- Closes a small window in a robot's forearm, through which fitters hook hose and cables along.
- Datum: middle of the window, x along the forearm.
- Window: 36 x 28 mm with round ends, in a milled flat 56 mm wide.
- M6 threads in the flat at x = ±27.
- A neighbouring cover ends at x = -44; the flat ends at x = +38.
- Load: none but a knock. It must keep spatter and fingers out, and come off with one key.
- The forearm turns, so nothing should catch a passing sleeve or line.
- 600 a year.

This is a lid with no load, so it should be cheap, flat and free of corners. A 3 mm sheet of S235 stands a knock and doesn't bow between two screws 54 mm apart.

The outline is 72 x 52 mm with fully round ends. It laps the window by 12 mm at the sides and 18 mm at the ends, where the screws are. It stays 2 mm inside the flat's edges and 8 mm short of the neighbouring cover, so either comes off alone.

Two M6 screws on the long axis are enough, and their holes are 6.6 mm. Cap heads would stand 6 mm proud, the one thing that a sleeve could still catch, and the brief allows none. So the cover goes on with M6 x 12 button heads (ISO 7380), which are domed and only 3.3 mm high; one 4 mm key undoes both.

Laser cutting makes outline and holes in one go, with no tool to pay for. Tumbling rounds the edges that a hand or a line might brush, and powder coating finishes it.

The part in CadQuery (millimetres):

```python
"""Short tube cover. The middle of the window lies at x = 524, y = 0, and the flat under the cover at z = 0."""

import cadquery as cq

CLEARANCE = {3: 3.4, 4: 4.5, 5: 5.5, 6: 6.6, 8: 9.0, 10: 11.0, 12: 13.5, 16: 17.5, 24: 25.0}  # ISO 273

SHEET = 3
TUBE_COVERS = {"Long": (335, 480), "Short": (488, 560)}
TUBE_COVER_R = 26
which = "Short"  # its screws have button heads (ISO 7380), so that no sleeve catches on them

x0, x1 = TUBE_COVERS[which]

result = (
    cq.Workplane("XY")
    .center((x0 + x1) / 2, 0)
    .slot2D(x1 - x0, 2 * TUBE_COVER_R)
    .extrude(SHEET)
    .pushPoints([((x0 - x1) / 2 + 9, 0), ((x1 - x0) / 2 - 9, 0)])
    .circle(CLEARANCE[6] / 2)
    .cutThruAll()
)
```
